To clean our bench heater, users pull an aluminium tube block out of a close pocket. There is nothing to grip, since the block sits level with the pocket's rim. Give them a hand tool for it.

The block weighs 205 g, about 2 N, and has to rise 35 mm. Its top face has an M4 hole with 9 mm of full thread, drilled 11 mm deep, with no countersink. The four nearest tube wells are 11 mm in bore, with their axes 10.6 mm from the hole's. Tubes may still be in them, standing 10 mm proud, with their cap tabs turned away from the hole. The block may still be warm, and fingers may be wet or gloved.

The tool lies loose beside the heater between uses and gets wiped with alcohol. One goes with each heater, so 3,000 a year.

A round tool with a thread is a lathe job. It is turned from 303 stainless bar, which machines freely, needs no coating against alcohol, and conducts heat poorly.

The tip is 7 mm long, so it never bottoms in the 9 mm thread. Behind the M4 thread a relief, 3 mm in diameter and 1.6 mm long, lets the 6 mm shoulder seat flat on the block. About 5 mm of thread engages, far more than 2 N needs.

The shank is 6 mm thick, which leaves 10.6 - 3 - 5.5 = 2.1 mm to the nearest wells. At 24 mm long it lifts the knob 14 mm above standing tubes and keeps fingers off a warm block.

The knob is 10 mm in diameter and 12 mm long, enough for two fingertips; the lathe adds a knurl, which isn't drawn, for wet gloves. Its edges and the thread's tip are chamfered by 0.5 mm.

The model, in OpenSCAD:

```openscad
// Lifter. Screws into the block to lift it out; its shoulder lies at z = 0

$fn = 96;

LIFT_D = 4;
KNOB_D = 10;
KNOB_L = 12;
SHANK_D = 6;
SHANK_L = 24;
LIFT_TIP = 7;
RELIEF_D = 3;
RELIEF_L = 1.6;
KNOB_BREAK = 0.5;

module lifter() {
    top = SHANK_L + KNOB_L;
    rotate_extrude()
        polygon([
            // tip
            [0, -LIFT_TIP],
            [LIFT_D / 2 - KNOB_BREAK, -LIFT_TIP],
            [LIFT_D / 2, -LIFT_TIP + KNOB_BREAK],
            [LIFT_D / 2, -RELIEF_L],
            // relief
            [RELIEF_D / 2, -RELIEF_L],
            [RELIEF_D / 2, 0],
            // shank
            [SHANK_D / 2, 0],
            [SHANK_D / 2, SHANK_L],
            // knob
            [KNOB_D / 2 - KNOB_BREAK, SHANK_L],
            [KNOB_D / 2, SHANK_L + KNOB_BREAK],
            [KNOB_D / 2, top - KNOB_BREAK],
            [KNOB_D / 2 - KNOB_BREAK, top],
            [0, top]
        ]);
}

lifter();
```
